- Shows a light barrier when the spindle of a wafer aligner is at its home angle: the beam is open there and blocked elsewhere.
- Datum: the spindle's lower end, on its axis, z up.
- The spindle's tail is 10 mm in diameter. It has a flat 0.5 mm deep from z = 1.5 to 13.5, which faces +y at home.
- A pulley is already fixed on the tail; its lower face is at z = 7. A rotary hose joint is screwed in below z = 0.
- The light barrier stands on the +x side. Its slot is open from z = -2 to 4, with its mouth 15.5 mm and its floor 21.5 mm from the axis.
- Speed is 60 rpm, with no load beyond the part's own inertia.
- Surroundings: clean air, 15 to 35 °C. Quantity: 300 a year.

The beam needs a thin rim with one gap, and the rim needs a hub to hold it true. Both are turned from one piece of aluminium, then the notch is milled. Black anodising keeps the rim from reflecting the sensor's light.

The rim is 40 mm in diameter and 1 mm thick. It enters the slot by 4.5 mm and stays 1.5 mm off its floor. The notch is 2 mm wide and 5 mm deep, so it opens the whole depth that lies in the slot.

The total height of 6.5 mm sets the position: pushed up against the pulley, the disc has its rim in the middle of the slot, 2.5 mm from either side.

An M3 set screw bears on the spindle's flat. It sits 90° from the notch, so tightening it also sets the home angle. The hub is 20 mm in diameter, which hides a 5 mm screw completely and leaves 5.5 mm to the sensor.

CAD program (CadQuery, mm):

```python
"""Home disc, as it stands at home. Its underside is z = 0 here, which lies 0.5 mm above the spindle's lower end."""

import cadquery as cq

SPINDLE_TAIL_D = 10
DISC_D, DISC_T, DISC_HUB_D, DISC_H, DISC_SCREW_Z, NOTCH_W, NOTCH_DEPTH = 40, 1, 20, 6.5, 3.5, 2, 5

hub = cq.Workplane("XY").circle(DISC_HUB_D / 2).extrude(DISC_H)

# the home notch
notch = (
    cq.Workplane("XY")
    .center(DISC_D / 2, 0)
    .slot2D(2 * NOTCH_DEPTH, NOTCH_W)
    .extrude(DISC_T)
)

# M3
screw_hole = (
    cq.Workplane("XZ", origin=(0, DISC_HUB_D / 2, DISC_SCREW_Z))
    .circle(3 / 2)
    .extrude(DISC_HUB_D / 2)
)

disc = (
    cq.Workplane("XY")
    .circle(DISC_D / 2)
    .extrude(DISC_T)
    .union(hub)
    .faces(">Z")
    .workplane()
    .hole(SPINDLE_TAIL_D)  # H7
    .cut(notch)
    .cut(screw_hole)
)

result = disc
```
